Inside a 2,000 °C sintering chamber, a shelf carries a graphite box with its charge, guides it as it is slid in by hand from the front, and stops it at the right depth. From the chamber's axis and front edge, the box's underside is 110 mm down; the box is 228 mm wide, with a 12 mm floor and a groove 20 mm wide and 4 mm deep along the middle underneath, and must stop with its rear at 385 mm. Four 16 mm posts with 9.9 mm spigots, 7 mm long, support the shelf 122 mm down, 70 mm to either side at 55 and 395 mm; live 20 mm heater rods cross 135 mm down at 101, 231 and 361 mm and need 8 mm clearance, live blocks stand 120 mm to either side, the box weighs 34 kg with 25 kg in it, and 20 are needed a year.

The shelf is routed from graphite plate, which stands the heat and lets a graphite box slide on it dry. It is 230 mm wide, 375 mm long and 12 mm thick, and its edges stay 5 mm from the live blocks.

On top, a tongue 19.6 mm wide and 3.5 mm high runs in the box's groove with 0.2 mm at each side and 0.5 mm above, so the box is steered but rests on the flat. A bar 8 mm high across the rear stops it by its 12 mm floor.

Underneath, a plain plate would pass the rods at 3 mm. Three channels, 40 mm wide and 5 mm deep, make that 8 mm. They leave 7 mm of plate: with 34 kg at mid-span, (334 x 340 / 4) / (230 x 7² / 6) = 15 MPa, which graphite stands.

Four sockets, 10 mm across and 8 mm deep, drop over the spigots.

Nothing holds the shelf down, so its front edge stands only 7 mm ahead of the front posts' rims. As the box is slid in, it first sets down 17 kg on that edge and then up to 34 kg; the shelf's own 1.75 kg, centred 189 mm behind the rims, balances 1.75 x 189 / 7 = 47 kg there. With 20 mm more at the front it would overhang by 27 mm, balance only 1.85 x 178 / 27 = 12 kg, and tip. The 335 mm long box still lies wholly on it.

CAD program (FreeCAD, mm):

```python
"""Hearth, the shelf. A tongue guides the muffle, the box, to the stop at the back.

The origin is the middle of the top face's front edge, 110 below the chamber's axis and 40 behind
its front edge; y runs to the back and z up. The constants in _Y count from 160 ahead of the
chamber's front edge.
"""

import FreeCAD as App
import Part
from FreeCAD import Vector

HEARTH_POST_Y = (215, 555)
HEARTH_POST_U = 70
POST_SPIGOT = 10
POST_SEAT = 8
HEARTH_POSTS = [(u, y) for y in HEARTH_POST_Y for u in (-HEARTH_POST_U, HEARTH_POST_U)]
LOOP_Y = (245, 375, 505)
ROD_OFFSET = 16
FEED_Y = [y + ROD_OFFSET for y in LOOP_Y]
HEARTH = (230, 375, 12)
HEARTH_Y = 200                                  # 7 ahead of the front posts' rims: further out, the muffle would tip the hearth
TONGUE = (20, 4)
TONGUE_GAP = 25
HEARTH_STOP = 8
HEARTH_RELIEF = (40, 5)                         # a channel over each heater rod keeps the hearth 8 from it: width, depth
MUFFLE_Y = 210
MUFFLE_LENGTH = 335


def block(x, y, z):
    """A box; each size is (from, to), or a width about 0."""
    spans = [s if isinstance(s, tuple) else (-s / 2, s / 2) for s in (x, y, z)]
    return Part.makeBox(*(b - a for a, b in spans), Vector(*(a for a, b in spans)))


width, length, thick = HEARTH
stop = MUFFLE_Y + MUFFLE_LENGTH - HEARTH_Y
part = block(width, (0, length), (-thick, 0)).multiFuse([
    block(TONGUE[0] - 0.4, (0, stop - TONGUE_GAP), (0, TONGUE[1] - 0.5)),
    block(width, (stop, length), (0, HEARTH_STOP)),
])
for y in FEED_Y:
    channel = tuple(y - HEARTH_Y + s * HEARTH_RELIEF[0] / 2 for s in (-1, 1))
    part = part.cut(block(width, channel, (-thick, HEARTH_RELIEF[1] - thick)))
for u, y in HEARTH_POSTS:
    part = part.cut(Part.makeCylinder(POST_SPIGOT / 2, POST_SEAT, Vector(u, y - HEARTH_Y, -thick)))

result = part.removeSplitter()
Part.show(result)
```
